- This piece closes the outer end of a driven wheel and carries the gearbox's torque to the hub: 180 N m, 360 at peak.
- Datum: the hub's outer end face; depths run inward.
- The hub has a bore of 149.99 mm. Its face is solid steel from there to 200 mm and may be tapped.
- A press-on tyre with a steel band, 200 mm inside, ends flush with the face. It must not creep off.
- The gearbox's output flange, 70 mm across, lies 4.5 mm deep and has six M8 threads on a 50 mm circle. Leave 1 to 2 mm before it for a shim ground to fit.
- Screw heads on a 106 mm circle begin 5.2 mm deep.
- Wet floors, grit, knocks from kerbs.
- 6 a year.

A plain turned disc does three jobs here: it drives, centres and keeps the tyre on.

For torque, six M8 screws of class 10.9 clamp the output flange with about 25 kN each. Friction at 0.12 on a 25 mm radius holds 6 x 25,000 x 0.12 x 0.025 = 450 N m, above the 360 peak. Six more on a 175 circle, midway in the hub's solid face, hold far more.

A spigot of 149.93, 3 mm long, centres the disc in the hub's bore. It leaves 1.5 for the shim and stays 2.2 clear of the screw heads behind it.

The outside is 208, so a 4 mm lip covers the tyre's steel band. The disc is 10 thick at the rim and 13 in the middle. Between the inner holes, peak torque gives about 11 MPa of shear. C45 is turned from bar, drilled and blackened.

The part in CadQuery (millimetres):

```python
"""Wheel cap. Origin in the middle of its outer face, z inward; the hub's end face lies at z = 10."""

import cadquery as cq

WHEEL_BEARING = (120, 150, 16)
HUB_RIM = (208, 5)
HUB_PCD = 175
OUTPUT_PCD = 50
CAP_T = 10
CAP_PILOT = 3
CLEAR = {3: 3.4, 4: 4.5, 5: 5.5, 6: 6.6, 8: 9, 10: 11, 12: 13.5, 16: 17.5, 20: 22}
PLAY = 0.06  # taken off the spigot's diameter, so that it slides into the hub's bore

HUB_SEAT = WHEEL_BEARING[1] - 0.01

cap = (
    cq.Workplane("XY")
    .circle(HUB_RIM[0] / 2)
    .extrude(CAP_T)
    .faces("<Z or >Z")
    .edges()
    .chamfer(0.8)
    .faces(">Z")
    .workplane()
    .circle((HUB_SEAT - PLAY) / 2)
    .extrude(CAP_PILOT)
    .faces(">Z")
    .edges()
    .chamfer(0.8)
)

cap = (
    cap.faces(">Z")
    .workplane()
    .polarArray(HUB_PCD / 2, 0, 360, 6)
    .hole(CLEAR[8])
    .faces(">Z")
    .workplane()
    .polarArray(OUTPUT_PCD / 2, 0, 360, 6)
    .hole(CLEAR[8])
)

result = cap
```
